- Encloses the front and sides of a robot's lift tower.
- Datum: tool axis, x towards the tower's back; z = 0 on the deck below.
- Frame to cover: foot, top and back, all 203.8 mm wide. The top has a half-round nose about the tool axis and ends at z = 548; the back ends at x = 182.
- M4 threads in both flanks of the frame, 10 mm deep, at (x, z): (13, 12), (27, 539), (168, 14), (168, 115), (172, 254), (172, 392), (172, 529).
- A carriage 180 mm wide runs up and down inside.
- The arm below is 210 mm wide with a half-round end; overhang at most 3 mm.
- The frame takes all loads.
- Oil mist, hands, 0 to 45 °C; no 1 mm probe may enter.
- 200 a year.

One sheet wraps the whole tower: two flat sides joined by a half-round nose, open at the top, bottom and back, where frame and deck close it. It slides on from the front, so the mechanism is bare once 14 screws are out.

The inside is 204 mm wide, 0.1 mm a side more than the frame, so the seams stay well under 1 mm. With 3 mm sheet the outside is 210 mm, flush with the arm below. The carriage has 12 mm on each side.

The sheet is 3 mm thick because the M4 heads are countersunk flush. Aluminium 5052 takes the roll to radius 105 mm. The blank, about 690 × 548 mm, is laser-cut, rolled at its middle, countersunk and painted. No forming die is needed for 200 a year.

The model, in build123d:

```python
"""Tower cover."""

import math
from typing import NamedTuple
from build123d import *

OUTER_W = 210
TOWER_H, TOWER_REAR, COVER_T = 548, 182, 3
COVER_REAR_SCREWS = [(168, 14), (168, 115), (172, 254), (172, 392), (172, 529)]
COVER_TOP_SCREW, COVER_FOOT_SCREW = (27, 539), (13, 12)
PITCH = {3: 0.5, 4: 0.7, 5: 0.8, 6: 1, 8: 1.25, 10: 1.5}
TAP_DRILL = {3: 2.5, 4: 3.3, 5: 4.2, 6: 5, 8: 6.8, 10: 8.5}
CLEARANCE = {3: 3.4, 4: 4.5, 5: 5.5, 6: 6.6, 8: 9, 10: 11}
COUNTERBORE = {4: 8, 5: 10, 6: 11, 8: 14, 10: 18}
COUNTERSINK = 2.24  # ISO 10642: head over thread
DRILL_POINT, LEAD_IN = 140, 0.5
RING_LEAD, RING_LEAD_ANGLE = 2, 20  # ISO 3601-2: the lead-in of a bore that an O-ring enters
FAR = (0, 1, 0)
NEAR = (0, -1, 0)


class Holes(NamedTuple):
    """Like holes that start at spots on a face that looks along out.

    kind: plain, drilled (blind, ending in the drill's point), screw (clearance for thread d, counterbored by sink), countersunk, tap, ream,
    seat (a flat-bottomed H7 bore with a lead-in) or recess (a flat-bottomed bore that fits nothing). A sealed seat takes an O-ring.
    """
    kind: str
    spots: list
    out: tuple
    d: float
    depth: float
    through: bool = False
    sink: float = 0
    fine: float = 0
    sealed: bool = False

    @property
    def pitch(self):
        return self.fine or PITCH[self.d]

    @property
    def drill_d(self):
        if self.kind == "tap":
            return self.d - self.fine if self.fine else TAP_DRILL[self.d]
        if self.kind == "ream":
            return self.d - 0.2
        return CLEARANCE[self.d] if self.kind in ("screw", "countersunk") else self.d

    @property
    def drill_depth(self):
        return self.depth + 3 * self.pitch if self.kind == "tap" and not self.through else self.depth

    def section(self):
        """Radius and depth of each corner, from the mouth down."""
        r, core = self.d / 2, self.drill_d / 2
        if self.kind == "countersunk":
            rim = COUNTERSINK * r + 0.05
            return [(rim, 0), (core, rim - core), (core, self.depth), (0, self.depth)]
        if self.kind == "screw":
            wide = COUNTERBORE[self.d] / 2 if self.sink else core
            return [(wide, 0), *([(wide, self.sink), (core, self.sink)] if self.sink else []), (core, self.depth), (0, self.depth)]
        mouth = [(r + LEAD_IN, 0), (r, LEAD_IN)] if self.kind in ("seat", "ream") else [(r, 0)]
        if self.sealed:
            mouth = [(r + RING_LEAD * math.tan(math.radians(RING_LEAD_ANGLE)), 0), (r, RING_LEAD)]
        if self.through or self.kind in ("seat", "recess", "plain"):
            return [*mouth, (r, self.depth), (0, self.depth)]
        point = core / math.tan(math.radians(DRILL_POINT / 2))
        step = [(core, self.depth)] if core < r else []
        run_out = [(core, self.drill_depth)] if self.kind == "tap" else []
        return [*mouth, (r, self.depth), *step, *run_out, (0, self.drill_depth + point)]

    def places(self, raised=0):
        """Where a screw's head bears in each hole."""
        return [Location(Plane(Vector(p) + Vector(self.out) * (raised - self.sink), z_dir=self.out)) for p in self.spots]

    def threads(self):
        return [{"male": False, "d": self.d, "pitch": self.pitch, "from": list(p), "to": list(Vector(p) - Vector(self.out) * self.depth)} for p in self.spots]


def half_section(points):
    with BuildSketch(Plane.XZ) as sketch:
        with BuildLine():
            Polyline(*points, close=True)
        make_face()
    return sketch.sketch


def drill(*sets):
    """Cuts holes out of the part being built."""
    for holes in sets:
        corners = [(r, -depth) for r, depth in holes.section()]
        clear = 0.5 if holes.kind != "recess" else 0
        mouth = [(0, clear), (corners[0][0], clear)] if clear else [(0, 0)]
        tool = Solid.revolve(half_section(mouth + corners).face(), 360, Axis.Z)
        add([tool.moved(Location(Plane(p, z_dir=holes.out))) for p in holes.spots], mode=Mode.SUBTRACT)


def tower_plan(width, rear):
    with BuildSketch() as sketch:
        Circle(width / 2)
        Rectangle(rear, width, align=(Align.MIN, Align.CENTER))
    return sketch.sketch


COVER_SPOTS = [COVER_FOOT_SCREW, COVER_TOP_SCREW, *COVER_REAR_SCREWS]
COVER_HOLES = [Holes("countersunk", [(x, way[1] * OUTER_W / 2, z) for x, z in COVER_SPOTS], way, 4, COVER_T, True) for way in (NEAR, FAR)]

with BuildPart() as part:
    extrude(tower_plan(OUTER_W, TOWER_REAR), TOWER_H)
    extrude(tower_plan(OUTER_W - 2 * COVER_T, TOWER_REAR), TOWER_H, mode=Mode.SUBTRACT)
    drill(*COVER_HOLES)

result = part.part
```
